A hand lever on a door latch needs a pivot. The lever is forked and straddles a fixed sheet base.

- The lever is 9.53 mm wide, with a 5 mm reamed hole through both cheeks. Each cheek is 2.6 mm thick.
- The base sits in the middle of the fork. It is 3.8 mm thick and has a 5.2 mm hole.
- The lever swings 90 degrees each time the door is opened or shut, and presses on the base with 400 N.
- The two legs of a loop pass the pivot, 11 mm above and below the lever's middle. Stay clear of them.
- The pin goes in from above once lever and base are in place. It must not creep out, yet must be removable with hand tools.
- It gets no regular oil, and works in air with resin vapour.
- Make 200 a year.

The lever's reamed hole sets the diameter: 4.95 mm turns freely in 5 mm with little shake. The fork loads the pin from both sides of the base, so shear is only 400 / (2 x 19.2) = 10 MPa. Bending between cheeks and base is about 200 x 2.5 / 11.9 = 42 MPa.

Wear matters more than strength here. I turn it from 17-4PH, which is harder than 304 and needs no plating that would use up the 0.05 mm of play. It is passivated.

A head 8 mm across and 1.2 mm thick stops the pin from above. Below the lever, a groove of 4 mm diameter takes a standard spring clip that pushes on from the side. Head and groove are 9.63 mm apart, and the 0.7 mm clip can shift 0.1 mm in its 0.8 mm groove, so the lever keeps 0.2 mm of end play. 

The 12 mm shank ends 7.2 mm below the lever's middle, nearly 4 mm short of the loop.

CAD program (OpenSCAD, mm):

```openscad
// Pivot pin. z = 0 is the underside of the head, on the lever's top face,
// PLATE / 2 above the lever's middle; the tip points down.

$fn = 96;

PLATE = 9.53;
EDGE_BREAK = 0.4;
PIVOT_D = 5;
PIVOT_GROOVE = 4;
PIN_PLAY = 0.05;
CLIP = 0.7;
PIVOT_HEAD_D = 8;
PIVOT_HEAD = 1.2;
PIVOT_LENGTH = 12;
// a DIN 6799 clip, size 4, keeps the pin in the lever
CLIP_GROOVE = CLIP + 0.1;
CLIP_SEAT = PLATE / 2 + 0.1;

module pin() {
    r = (PIVOT_D - PIN_PLAY) / 2;
    groove_top = -PLATE / 2 - CLIP_SEAT;
    groove_bottom = groove_top - CLIP_GROOVE;

    rotate_extrude()
        polygon([
            // axis, from the top of the head to the tip
            [0, PIVOT_HEAD],
            [0, -PIVOT_LENGTH],
            // chamfered tip
            [r - EDGE_BREAK, -PIVOT_LENGTH],
            [r, -PIVOT_LENGTH + EDGE_BREAK],
            // clip groove
            [r, groove_bottom],
            [PIVOT_GROOVE / 2, groove_bottom],
            [PIVOT_GROOVE / 2, groove_top],
            [r, groove_top],
            // underside and rim of the head
            [r, 0],
            [PIVOT_HEAD_D / 2, 0],
            [PIVOT_HEAD_D / 2, PIVOT_HEAD]
        ]);
}

pin();
```
